A worm wheel turns a robot's wrist inside an aluminium housing 64 mm wide, and a part on each side closes the housing and carries the wheel's shaft. The housing has a 110 mm bore right through, a round face of 136 mm, and six M5 threads on a 122 mm circle. On the 25 mm shaft sits a 47 × 12 mm ball bearing, whose inner side lies 16 mm inside the housing's face against the wheel's hub; outside it comes a shaft seal 35 mm across and 7 mm wide. A moving arm passes 7 mm outside the face. Each bearing takes about 2.5 kN, grease must stay in and rain out. The yearly need is 80.

Everything here is round and shares one axis, so the cover is turned from 6061, with spigot, bearing seat and seal bore all running true to each other. That keeps the wheel at its distance from the worm.

The spigot is 109.88 mm, a sliding fit in the housing, and reaches 16 mm in. Its bearing seat is open to the inside and 12 mm deep, bored 0.02 mm under 47 for a press fit. A shoulder at its outer end holds the bearing against the wheel's hub. From there a 35 mm bore runs to the outside and takes the seal, with 3 mm left between seal and bearing.

Only 7 mm is free outside, so the flange is 6 mm thick and its M5 screws are countersunk flush. That leaves the passing arm 1 mm. At 136 mm the flange matches the housing's face and gives the sealant a continuous ring.

The part in CadQuery (millimetres):

```python
"""Wrist cover."""

import cadquery as cq

CLEAR = {3: 3.4, 4: 4.5, 5: 5.5, 6: 6.6, 8: 9, 10: 11, 12: 13.5}
SLIP = 0.04
TIGHT = 0.02  # taken off a bearing's seat in aluminium, N7
WRIST_R = 68
WRIST_COVER_HOLES = (122 / 2, 30, 360, 6)  # radius, start, angle, count


def sink(work, m, depth):
    """Holes for ISO 10642 countersunk screws."""
    return work.cskHole(CLEAR[m], 2 * 1.12 * m, 90, depth)


seat, spigot = 47 - TIGHT, 110 - 3 * SLIP

cover = (
    cq.Workplane("XZ")
    .polyline(
        [
            (seat / 2 + 0.5, -16),
            (spigot / 2 - 1, -16),
            (spigot / 2, -15),
            (spigot / 2, 0),
            (WRIST_R, 0),
            (WRIST_R, 5.5),
            (WRIST_R - 0.5, 6),
            (35 / 2 + 0.5, 6),
            (35 / 2, 5.5),
            (35 / 2, -4),
            (seat / 2, -4),
            (seat / 2, -15.5),
        ]
    )
    .close()
    .revolve(360, (0, 0), (0, 1))
)
cover = sink(
    cover.faces(">Z").workplane(origin=(0, 0, 6)).polarArray(*WRIST_COVER_HOLES), 5, 6
)

result = cover
```
